The shaft of this small stepper is also its lead screw. Positions run from the motor ear's inner face, positive away from the motor. A ring magnet with a 1.5 mm bore is glued on between −6.2 and −1.4 mm. The rear sleeve, 1.04 mm in bore, bears from −7.6 to −6.7 mm. A leaf spring presses with 0.6 N on the rear end at −8.0 mm, and the shaft may move back 0.2 mm. At the far end a plastic cup opens at 30.7 mm with a 1.75 mm bore; its cone, 25° from flat, has its apex at 31.8 mm. A brass nut, M2 x 0.25 and 1.2 mm thick, travels between 0.2 and 30.7 mm. The shaft is fed in from the rear through a 2.3 mm bush and the nut. Torque 0.27 mN m, crash thrust 3 N, 2,880 rpm, greased. 500,000 a year.

Since it enters tip first, every diameter ahead of the thread must pass the nut. The tip is therefore 1.6 mm, below the thread's root. It ends at 31.7 mm in a dome of 1 mm radius that finds its own centre in the cone.

The thread runs from −0.6 to 30.3 mm and its run-out ends 0.2 mm short of the cup. At the far stop the nut still has 0.8 mm on it. It is rolled on a 1.84 mm blank, which is quick and leaves a smooth flank for the brass.

Behind the thread the bare 1.84 mm shank forms a shoulder at −1.4 mm for the magnet. The seat is 1.46 mm, leaving 0.04 mm for glue. The heel is 1 mm across, with 0.04 mm of play in the sleeve and a low dome, so the leaf rubs near the centre. Both ends are thinner than the blank, and heading only thickens wire, so they are turned down from straightened 1.84 mm stainless wire on a sliding-head lathe; journals, seat and tip are then ground.

CAD program (build123d, mm):

```python
"""Lead screw."""

from build123d import *

LEAD_IN = 0.1
SHEET = 0.6  # thickness of the motor ear
THREAD_D, PITCH = 2, 0.25
SHANK_D = 1.84  # rolling blank
MAGNET_BORE, GLUE_GAP = 1.5, 0.04
SEAT_D = MAGNET_BORE - GLUE_GAP
THREAD_FROM, THREAD_TO, RUN_OUT = -0.6, 30.3, 0.2  # the run-out stays 0.2 clear of the pivot cup's mouth
HEEL_D = 1
HEEL_DOME = 0.1
TIP_D = 1.6
TIP_DOME = 0.4
TIP_X = 31.7
FLOAT = 0.2  # the heel can go back so far before the end plate stops it
CUP_L = 3.8
SEAM_X = -SHEET - CUP_L
MAGNET_L = 6
RECESS_L = 1.2
SEAT_FROM, SEAT_TO = SEAM_X - MAGNET_L / 2 + RECESS_L, SEAM_X + MAGNET_L / 2
HEEL_X = SEAM_X - CUP_L + FLOAT


def screw_steps(thread_d):
    """Half section (r, z) of the lead screw between its two domes; z runs from the motor ear's inner face, positive away from the motor."""
    heel, seat, shank, crest, tip = HEEL_D / 2, SEAT_D / 2, SHANK_D / 2, thread_d / 2, TIP_D / 2
    thread = [(shank, THREAD_FROM - PITCH / 2), (crest, THREAD_FROM)] if crest > shank else []
    return [(heel, HEEL_X + HEEL_DOME), (heel, SEAT_FROM), (seat - LEAD_IN, SEAT_FROM), (seat, SEAT_FROM + LEAD_IN), (seat, SEAT_TO), (shank, SEAT_TO),
            *thread, (crest, THREAD_TO), (tip, THREAD_TO + RUN_OUT), (tip, TIP_X - TIP_DOME)]


steps = screw_steps(THREAD_D)
with BuildPart() as screw:
    with BuildSketch(Plane.XZ):
        with BuildLine():
            TangentArc((0, HEEL_X), steps[0], tangent=(1, 0))
            Polyline(*steps)
            TangentArc((0, TIP_X), steps[-1], tangent=(1, 0))
            Line((0, TIP_X), (0, HEEL_X))
        make_face()
    revolve(axis=Axis.Z)

result = screw.part
```
